- Frame of an electric gripper for paper cups.
- Datum: the robot's tool face; Z runs outward, and the jaws swing about Y.
- Robot: Ø31.5 H7 pilot, 6 deep, sealed; four M6 on Ø50; a 6 mm pin.
- Gear motor: Ø22 × 62, front face at Z 78, Ø12 boss, two M2.5 threads on Ø17, 3.5 mm lead, which leaves through the foot at −X in a bush for a 6 mm hole.
- Pusher: Ø8, sliding 2.7 along the axis, with a 4 mm cross pin, 28 long, at Z 98.6 to 101.3. It must not turn.
- Two jaws, 18 wide, on 4 mm pins, 28 long, at X ±10, Z 99, swinging −2.5° to 13°. Load on each pin: 184 N.
- Cover: Ø63 inside at the foot, with two inner flats 18.7 from the axis at Z 89, sloping in by 6.7°. A boot's rim seals the end at Z 108; its cuffs, 20 wide, reach in to Z 106.3 and swing with the jaws.
- Food nearby, splashes; 500 a year.

Motor, pusher and robot flange share one axis, so the body is turned from 6061 bar. Pocket, flats and slots are milled. Jaws and pusher rub on it, so it is hard anodised.

A 9 mm foot takes the M6 screws, and its pilot carries an O-ring groove. Above it a Ø29 tube, with a 3 mm wall, encloses the motor, which goes in from the robot's side. The body widens to Ø39 at the head for the jaws.

Their pocket is 18.2 mm wide, which leaves 0.1 mm on each side. Each pivot sits in both cheeks, 4.9 mm deep. The jaw's fork is at one side, so the nearer cheek takes about 144 N: 144 / (4 × 4.9) = 7.3 MPa. Slots in the cheeks guide the cross pin and keep the pusher from turning. The slots' ends also stop the travel, so the motor can't overrun the jaws. The head's flats match the cover's slope and hold its screws.

CAD program (build123d, mm):

```python
"""Gripper body."""

import math
from build123d import *

PITCH = {2: 0.4, 2.5: 0.45, 3: 0.5, 4: 0.7, 5: 0.8, 6: 1}
CLEAR = {2.5: 2.9, 3: 3.4, 4: 4.5, 6: 6.6}
DRILL_PAST = 1.5  # core hole beyond a blind thread
LEAD_IN = 0.5
PLAY = 0.02  # off the radius of a spigot
GASKET_SQUEEZED = 1.35
FLANGE_BOLT_R = 25
FLANGE_PILOT_R = 15.75
FLANGE_PIN = 6
NOSE_R = 27
COVER_LONG = 112
COVER_WALL = 2.5
FLAT_START, FLAT_END_Y, COVER_SCREW_AT = 40, 18.5, 89
FLAT_SLOPE = math.degrees(math.atan2(NOSE_R - FLAT_END_Y, COVER_LONG - FLAT_START))
FOOT_R, FOOT_THICK, FOOT_PILOT, WAIST_R, HEAD_R, HEAD_START, HEAD_RAMP = 31.2, 9, 5, 14.5, 19.5, 84, 12
GROOVE_R = 14.6
GROOVE_WIDE = 2
GROOVE_AT = -2.5
COVER_THREAD, COVER_THREAD_PAST, PIN_ROOM = 4.3, 0.8, 6.5
BODY_LONG = COVER_LONG - COVER_WALL - GASKET_SQUEEZED  # the rim of the jaws' boot lies between body and cover
MOTOR_AT = 78
MOTOR_BOSS_R = 6
MOTOR_BOLT_R = 8.5
MOTOR_ROOM_R = 11.5
MOTOR_BOSS_ROOM = 2.5
MOTOR_SCREW_GRIP = 3
MOTOR_SCREW_ROOM = 5
PUSHER = 8
PIVOT_X = 10
PIVOT_AT = 99
PIVOT = 4
PIVOT_SEAT = 3.98
POCKET_HALF, POCKET_FLOOR, POCKET_ROUND, JAW_PLAY, CHEEK_SLOT = 17, 93.5, 2.5, 0.1, 4.3  # the cheeks' slots keep the cross pin from turning, and stop its travel
POST_HALF = 9
CUFF_ROOM = (28, 22)
CUFF_ROOM_DEEP = 3
JAW_SHUT, JAW_OPEN = -2.5, 13  # from the cup's wall: 3 into it, and the fingers' tips 96 apart
PUSH_SHUT, PUSH_OPEN = (PIVOT_X * math.tan(math.radians(angle)) for angle in (JAW_SHUT, JAW_OPEN))
BUSH = 6
UP = (Align.CENTER, Align.CENTER, Align.MIN)
DOWN = (Align.CENTER, Align.CENTER, Align.MAX)
SUBTRACT = Mode.SUBTRACT


def sin(angle):
    return math.sin(math.radians(angle))


def cos(angle):
    return math.cos(math.radians(angle))


def tan(angle):
    return math.tan(math.radians(angle))


def polar(r, count, start=0):
    """Points evenly spaced on a circle."""
    return [(r * cos(start + 360 * k / count), r * sin(start + 360 * k / count)) for k in range(count)]


def radial(r, angle, z):
    """A plane that looks outward, at a radius, an angle and a height."""
    return Plane((r * cos(angle), r * sin(angle), z), x_dir=(0, 0, 1), z_dir=(cos(angle), sin(angle), 0))


def section(*corners):
    """The half section of a round piece through corners (r, z); a third number chamfers that corner."""
    points = []
    for k, corner in enumerate(corners):
        here = Vector(corner[:2])
        if len(corner) == 2:
            points.append(here)
        else:
            points += [here + (Vector(corners[n % len(corners)][:2]) - here).normalized() * corner[2] for n in (k - 1, k + 1)]
    with BuildSketch(Plane.XZ) as sketch:
        with BuildLine():
            Polyline(*points, close=True)
        make_face()
    return sketch.sketch


def ring_section(inner, outer, low, high, edge=0):
    return section((inner, low), (outer, low, edge) if edge else (outer, low), (outer, high, edge) if edge else (outer, high), (inner, high))


def blind_thread(depth, d=3, past=DRILL_PAST, point=118):
    """What a blind tapped hole takes out, from z = 0 down: the thread and its core hole."""
    core, end = (d - PITCH[d]) / 2, depth + past
    with BuildPart() as hole:
        revolve(section((0, 0), (d / 2, 0), (d / 2, -depth), (core, -depth), (core, -end), (0, -end - core / tan(point / 2))), Axis.Z)
    return hole.part


FLANGE_HOLES = polar(FLANGE_BOLT_R, 4, 45)
FLANGE_PIN_AT = (0, FLANGE_BOLT_R)
LEAD_SEAT = radial(FOOT_R, 180, FOOT_THICK / 2)
PUSH_SLOT = PIVOT + PUSH_OPEN - PUSH_SHUT, PIVOT_AT + (PUSH_OPEN + PUSH_SHUT) / 2  # length and middle; its ends stop the cross pin


def nose_flat(side, inset=0):
    """The slanted flat toward +Y (1) or -Y (-1), at its screw; inset goes in from the cover's face."""
    y = FLAT_END_Y + (COVER_LONG - COVER_SCREW_AT) * tan(FLAT_SLOPE)
    return Plane((0, side * y, COVER_SCREW_AT), x_dir=(1, 0, 0), z_dir=(0, side * cos(FLAT_SLOPE), sin(FLAT_SLOPE))).offset(-inset)


def body_section():
    """Pilot and foot for the ISO 9409-1-50-4-M6 flange, a tube round the motor, and the head with the pusher's bore."""
    pilot, boss, boss_end = FLANGE_PILOT_R - PLAY, MOTOR_BOSS_R + 0.05, MOTOR_AT + MOTOR_BOSS_ROOM
    return section((MOTOR_ROOM_R, -FOOT_PILOT, LEAD_IN), (pilot, -FOOT_PILOT, LEAD_IN), (pilot, 0), (FOOT_R, 0, 0.3), (FOOT_R, FOOT_THICK, LEAD_IN), (WAIST_R, FOOT_THICK, 2), (WAIST_R, HEAD_START - HEAD_RAMP),
                   (HEAD_R, HEAD_START), (HEAD_R, BODY_LONG, 0.3), (PUSHER / 2, BODY_LONG), (PUSHER / 2, boss_end), (boss, boss_end), (boss, MOTOR_AT), (MOTOR_ROOM_R, MOTOR_AT))


with BuildPart() as part:
    revolve(body_section(), Axis.Z)
    revolve(ring_section(GROOVE_R, FLANGE_PILOT_R, GROOVE_AT - GROOVE_WIDE / 2, GROOVE_AT + GROOVE_WIDE / 2), Axis.Z, mode=SUBTRACT)
    with Locations((0, 0, FOOT_THICK)):
        with Locations(*FLANGE_HOLES):
            Hole(CLEAR[6] / 2, FOOT_THICK)
    with Locations(FLANGE_PIN_AT):
        Cylinder(FLANGE_PIN / 2 + 0.05, PIN_ROOM, align=UP, mode=SUBTRACT)
    for side in (-1, 1):
        with Locations(nose_flat(side, COVER_WALL)):
            Box(2 * HEAD_R, 2 * HEAD_R, HEAD_R, align=UP, mode=SUBTRACT)
            add(blind_thread(COVER_THREAD, past=COVER_THREAD_PAST, point=140), mode=SUBTRACT)
    with BuildSketch(Plane.XY.offset(POCKET_FLOOR)):
        RectangleRounded(2 * POCKET_HALF, 2 * (POST_HALF + JAW_PLAY), POCKET_ROUND)
    extrude(amount=BODY_LONG - POCKET_FLOOR, mode=SUBTRACT)
    with BuildSketch(Plane.XY.offset(BODY_LONG)):
        RectangleRounded(*CUFF_ROOM, POCKET_ROUND)
    extrude(amount=-CUFF_ROOM_DEEP, mode=SUBTRACT)
    with BuildSketch(Plane.XZ):
        with Locations((-PIVOT_X, PIVOT_AT), (PIVOT_X, PIVOT_AT)):
            Circle(PIVOT_SEAT / 2)
        with Locations((0, PUSH_SLOT[1])):
            SlotOverall(PUSH_SLOT[0], CHEEK_SLOT, rotation=90)
    extrude(amount=HEAD_R, both=True, mode=SUBTRACT)
    with Locations((0, 0, MOTOR_AT)):
        with PolarLocations(MOTOR_BOLT_R, 2):
            Cylinder(CLEAR[2.5] / 2, MOTOR_SCREW_GRIP, align=UP, mode=SUBTRACT)
            with Locations((0, 0, MOTOR_SCREW_GRIP)):
                Cylinder(MOTOR_SCREW_ROOM / 2, POCKET_FLOOR - MOTOR_AT, align=UP, mode=SUBTRACT)
    with Locations(LEAD_SEAT):
        Cylinder(BUSH / 2, FOOT_R - MOTOR_ROOM_R + 2, align=DOWN, mode=SUBTRACT)

result = part.part
```
